- Back half of a child's hand-held remote; holds two AAA cells.
- Datum, mm: x across, y up, z toward the face, 0 at the seam.
- Front half: outline corners (±10.6, 16), (±27.6, 0), (±42.8, 0), (±46.2, 21.5), (±36, 63), with radii 9, 9, 11, 45, 21. A lip 1 high stands 0.9 inside it. Screw posts at (±33, 11), (±12.5, 56.6) end at z 0.
- Cells (10.5 x 44.5) lie along x at y 30 and 41, z −9, between contact plates 0.5 thick whose inner faces are at x ±24.2. Springs push 3 N per cell. Tags, 2.4 wide, go up to wires at y 28.2 and 42.8.
- Circuit board: underside z 0.25; keys press on it.
- A 5 mm lamp looks out at the top, (0, 63, 0).
- Screwed battery door: screw at (28.5, 35.5), tongue at −x.
- Nothing past z −20.
- 100,000 a year.

It is an injection-moulded ABS shell, 1.5 mm thick and 16 mm deep, with its back edges rounded by 7 mm for small hands.

The battery bay is a pocket pushed in from the back, 49.4 x 25 mm at its roof and slightly wider at its mouth. Its 1.3 mm roof leaves 2.6 mm under the board for tags and wires. Four slots of 1.0 x 2.6 mm let the tags through, to be bent over the roof. Ledges in the bay's corners keep the plates within about 0.5 mm of the end walls and carry the door.

The two cells lie opposite ways, so a bare bay would leave a parent guessing, and would lack the battery marks that EN 62115 asks of a toy. Each cell's outline, "1.5 V", + and − are therefore sunk 0.3 mm into the bay's roof, which leaves 1.0 mm there; the + lies at +x for the cell at y 30, and at −x for the one at y 41. The outlines are 41.5 mm long, a little shorter than the cells, and so end 2.2 mm short of the tags' slots. The voltage reads upright from the back.

Two ribs, 16 mm long, stand on the roof and bear the board against key presses. The four screws sit in sunk wells whose sockets take the ends of the front's posts. A step round the rim, 1.2 mm deep, receives the lip.

The lamp's hole is centred on the seam, so each shell has half of it and no slide is needed.

The part in CadQuery (millimetres):

```python
"""Gamepad rear."""

import math
import cadquery as cq

LEFT, RIGHT = 1, -1
HANDS = (LEFT, RIGHT)
WALL = 1.5  # shells
DRAFT = 1  # outer walls, degrees
FINE_DRAFT = 0.7  # posts, ribs and bores, degrees
PILOT_D, CLEAR_D, POST_D = 1.8, 2.4, 4.6
WELL_D, WELL_TUBE_D, WELL_FLOOR = 4.8, 7, 1.4  # the sunk seat of a screw
BAY_WALL = 1.4
DOOR_T = 1.4
DOOR_PLAY = 0.2
DOOR_LUG_OFF = 3.8
DOOR_LUG_H = 3.2
DOOR_WASHER_T = 0.4
PAD = [(10.6, 16, 9), (27.6, 0, 9), (42.8, 0, 11), (46.2, 21.5, 45), (36, 63, 21)]
PAD_TOP = PAD[-1][1]
PAD_BACK, PAD_WALL, PAD_EDGES = -16, 1.6, (4.5, 7)  # depths
DIAL_X = 22.9
PAD_BOARD_Z = 0.25
PAD_SCREWS = [(33, 11), (12.5, 56.6)]
EMITTER_HOLE_D = 5.3
PAD_BAY, PAD_BAY_Y, PAD_BAY_ROOF, PAD_BAY_GAP = (49.4, 25), 35.5, -3.7, 3.6
CONTACT_T = 0.5
CONTACT_W = 10
PAD_ROOF_T = 1.3
TAG_W = 2.4
TAG_OFF = PAD_BAY[1] / 2 - 0.2 - CONTACT_W / 2
AAA_PITCH = 11
MARK_DEPTH, MARK_LINE, MARK_SIGN, MARK_SIGN_X = 0.3, 0.8, 5, 13.5  # the cells' marks in the bay's roof
MARK_CELL = [(-20, -4.8), (20, -4.8), (20, -1.8), (21.5, -1.8), (21.5, 1.8), (20, 1.8), (20, 4.8), (-20, 4.8)]  # its + end at +x
MARK_VOLTS = [  # 1 . 5 V
    [(-5.6, -2.5), (-4.8, -2.5), (-4.8, 2.5), (-5.6, 2.5), (-6.7, 1.4), (-6.2, 0.9), (-5.6, 1.5)],
    [(-4, -2.5), (-3.2, -2.5), (-3.2, -1.7), (-4, -1.7)],
    [(-2.4, -2.5), (0.6, -2.5), (0.6, 0.4), (-1.6, 0.4), (-1.6, 1.7), (0.6, 1.7), (0.6, 2.5), (-2.4, 2.5), (-2.4, -0.4), (-0.2, -0.4), (-0.2, -1.7), (-2.4, -1.7)],
    [(4.2, -2.5), (5, -2.5), (6.6, 2.5), (5.75, 2.5), (4.6, -1.1), (3.45, 2.5), (2.6, 2.5)],
]
X, Y, Z = cq.Vector(1, 0, 0), cq.Vector(0, 1, 0), cq.Vector(0, 0, 1)


def slope(degrees):
    return math.tan(math.radians(degrees))


def both(half):
    """A whole outline from its right half, given from the bottom up."""
    return [*half, *[(-p[0], *p[1:]) for p in reversed(half)]]


def pair(point):
    """A point and its mirror image."""
    return [(hand * point[0], *point[1:]) for hand in HANDS]


def outline(points, grow=0.0):
    """A wire from corners (x, y, radius) that run anticlockwise, grown all round."""
    corners, arcs = [cq.Vector(p[0], p[1], 0) for p in points], []
    for k, here in enumerate(corners):
        before, after = (here - corners[k - 1]).normalized(), (corners[(k + 1) % len(corners)] - here).normalized()
        turn = math.atan2(before.cross(after).z, before.dot(after))
        out = (before + after).normalized().cross(Z) * (1 / math.cos(turn / 2))
        here, r = here + out * grow, (points[k][2] + grow * math.copysign(1, turn) if len(points[k]) > 2 else 0)
        run = max(r, 0) * math.tan(abs(turn) / 2)
        arcs.append([here - before * run, here - out * math.copysign(r * (1 - math.cos(turn / 2)), turn), here + after * run] if run > 1e-6 else [here])
    edges = []
    for arc, following in zip(arcs, arcs[1:] + arcs[:1]):
        edges += [cq.Edge.makeThreePointArc(*arc)] if len(arc) > 1 else []
        edges.append(cq.Edge.makeLine(arc[-1], following[0]))
    return cq.Wire.assembleEdges(edges)


def block(xs, ys, zs):
    size = [b - a for a, b in (xs, ys, zs)]
    return cq.Workplane(origin=(xs[0], ys[0], zs[0])).box(*size, centered=False)


def turned(profile, at=(0, 0, 0), way=Z):
    """A body of revolution from points (radius, distance along way)."""
    body = cq.Workplane("XZ").polyline(profile).close().revolve(360, (0, 0, 0), (0, 1, 0))
    return cq.Workplane(obj=body.val().moved(cq.Location(cq.Plane(at, normal=way))))


def peg(at, way, d, length):
    """A plain round."""
    return turned([(0, 0), (d / 2, 0), (d / 2, length), (0, length)], at, way)


def post(at, way, length, d=POST_D):
    """A screw post from its end toward the wall, with a lead-in to the pilot hole."""
    r, pilot = d / 2, PILOT_D / 2
    return turned([(pilot + 0.3, 0), (r - 0.2, 0), (r, 0.2), (r + length * slope(FINE_DRAFT), length), (pilot - length * slope(FINE_DRAFT), length), (pilot, 0.3)], at, way)


def well(at, way, length, socket):
    """The tube round a sunk screw, from the joint toward the wall; its socket takes the end of the post."""
    r, seat = WELL_TUBE_D / 2, POST_D / 2 + 0.1
    mouth = [(seat, 0), (seat, 0.3 - socket), (seat + 0.3, -socket)]
    return turned([(0, 0), *mouth, (r, -socket), (r + length * slope(FINE_DRAFT), length), (0, length)], at, way)


def well_bore(at, way, length):
    r, clear = WELL_D / 2, CLEAR_D / 2
    return turned([(0, -0.1), (clear, -0.1), (clear, WELL_FLOOR), (r, WELL_FLOOR), (r + length * slope(FINE_DRAFT), length), (0, length)], at, way)


def rib(at, way, across, width, height, length):
    """A drafted bar from its end toward the wall."""
    more = 2 * length * slope(FINE_DRAFT)
    return (
        cq.Workplane(cq.Plane(at, across, way))
        .rect(width, height)
        .workplane(offset=length)
        .rect(width + more, height + more)
        .loft(ruled=True)
    )


def cushion(points, height, edge=0.0, lean=DRAFT, grow=0.0):
    """An outline raised with draft, its top edge rounded."""
    top = outline(points, grow - height * slope(lean)).moved(cq.Location(cq.Vector(0, 0, height)))
    part = cq.Workplane(obj=cq.Solid.makeLoft([outline(points, grow), top], True))
    return part.faces(">Z").edges().fillet(edge) if edge else part


def door_recess(at, grow=0.0):
    """The pocket for a battery door's screw lug; at lies on the outer face, on the screw's axis."""
    run, width = DOOR_LUG_OFF + 1 - grow, WELL_TUBE_D + 2 * DOOR_PLAY + 2 * grow
    height = DOOR_LUG_H + DOOR_WASHER_T + grow
    top = width - 2 * height * slope(DRAFT)
    return (
        cq.Workplane(origin=(at.x - run / 2, at.y, at.z))
        .slot2D(run + width, width)
        .workplane(offset=height)
        .slot2D(run + top, top)
        .loft(ruled=True)
    )


def door_post(at, way):
    """The post that takes the door's screw, tied to the bay's wall, which lies that way."""
    top, length = at + Z * (DOOR_LUG_H + 6.2), 5.5
    return post(top, -Z, length).union(rib(top + way * (POST_D / 2 - 0.1) - Z * 0.2, -Z, way, 1.4, 3.2, length - 0.2))


PAD_WELLS = [((x, y, 0), -Z) for point in PAD_SCREWS for x, y in pair(point)]
PAD_DOOR_SCREW = cq.Vector(PAD_BAY[0] / 2 + DOOR_LUG_OFF, PAD_BAY_Y, PAD_BACK)


def pad_body(inset=0.0):
    """The rear half of the gamepad; with an inset, the room in it."""
    return cushion(both(PAD), -PAD_BACK - inset, PAD_EDGES[1] - inset, grow=-inset).mirror("XY")


def emitter_hole():
    return peg((0, PAD_TOP - 4, 0), Y, EMITTER_HOLE_D, 6)


def pad_lip(outer, inner, height):
    return cq.Solid.extrudeLinear(outline(both(PAD), -outer), [outline(both(PAD), -inner)], cq.Vector(0, 0, -height))


def pad_bay(grow=0.0):
    x, y = PAD_BAY[0] / 2 + 0.15, PAD_BAY[1] / 2 + 0.15
    corners = both([(x, PAD_BAY_Y - y, 0.5), (x, PAD_BAY_Y + y, 0.5)])
    return cushion(corners, PAD_BAY_ROOF - PAD_BACK + grow, lean=FINE_DRAFT, grow=grow).translate((0, 0, PAD_BACK))


def pad_tongue_way():
    return rib((-PAD_BAY[0] / 2 - 0.3, PAD_BAY_Y, PAD_BACK + WALL), Z, Y, PAD_BAY_GAP, 3.4, 14)


def cell_marks():
    """What is sunk into the bay's roof: each cell's outline, + and -, and "1.5 V", which reads from the back."""
    depth = MARK_DEPTH + 0.1
    frame = cq.Solid.extrudeLinear(outline(MARK_CELL), [outline(MARK_CELL, -MARK_LINE)], cq.Vector(0, 0, depth))
    cell = (
        cq.Workplane()
        .pushPoints(pair((MARK_SIGN_X, 0)))
        .rect(MARK_SIGN, MARK_LINE)
        .extrude(depth)
        .union(cq.Workplane().center(MARK_SIGN_X, 0).rect(MARK_LINE, MARK_SIGN).extrude(depth))
        .union(frame)
    )
    volts = cq.Workplane()
    for figure in MARK_VOLTS:
        volts = volts.polyline([(-x, y) for x, y in figure]).close()
    volts = volts.extrude(depth)
    marks = []
    for way in (1, -1):  # the lower cell has its + at +x, the upper one at -x
        place = (0, PAD_BAY_Y - way * AAA_PITCH / 2, PAD_BAY_ROOF - 0.1)
        marks.append(cell.rotate((0, 0, 0), (0, 0, 1), 90 - 90 * way).union(volts).translate(place))
    return marks


end = PAD_BAY[0] / 2
bay_walls = (
    pad_bay(PAD_ROOF_T)
    .union(door_recess(PAD_DOOR_SCREW, BAY_WALL))
    .intersect(block((-40, 40), (0, 60), (PAD_BACK + 1, 0)))
)
# slots for the contacts' tags
tag_slots = (
    cq.Workplane(origin=(0, PAD_BAY_Y, PAD_BAY_ROOF - 1))
    .rarray(2 * (end - CONTACT_T), 2 * TAG_OFF, 2, 2)
    .rect(2 * CONTACT_T, TAG_W + 0.2)
    .extrude(PAD_ROOF_T + 2)
)
rear = (
    pad_body()
    .cut(pad_body(WALL))
    .cut(pad_lip(0.8, PAD_WALL + 1, 1.2))
    .union(bay_walls)
    .cut(pad_bay())
    .cut(door_recess(PAD_DOOR_SCREW))
    .union(door_post(PAD_DOOR_SCREW, -X))
    .cut(peg(PAD_DOOR_SCREW, Z, PILOT_D, DOOR_LUG_H + 2))
    .cut(pad_tongue_way())
    .cut(tag_slots)
)
for mark in cell_marks():
    rear = rear.cut(mark)

# door ledges, behind which the contacts slide in
for way in (1, -1):
    for up in (1, -1):
        at = (way * (end - 1.6), PAD_BAY_Y + up * (PAD_BAY[1] / 2 - 0.6), PAD_BACK + DOOR_T)
        rear = rear.union(rib(at, Z, X, 1, 2, PAD_BAY_ROOF - PAD_BACK - 1))

# board supports
for hand in HANDS:
    rear = rear.union(rib((hand * DIAL_X * 0.8, PAD_BAY_Y, PAD_BOARD_Z), -Z, X, 1.2, 16, PAD_BOARD_Z - PAD_BAY_ROOF - 0.8))

# screw wells, cut off inside the wall
core = pad_body(PAD_WALL / 2).union(block((-50, 50), (-5, 70), (-1, 5)))
for at, way in PAD_WELLS:
    rear = rear.union(well(at, way, 20, socket=1).intersect(core))
for at, way in PAD_WELLS:
    rear = rear.cut(well_bore(at, way, 20))
rear = rear.cut(emitter_hole())

result = rear
```
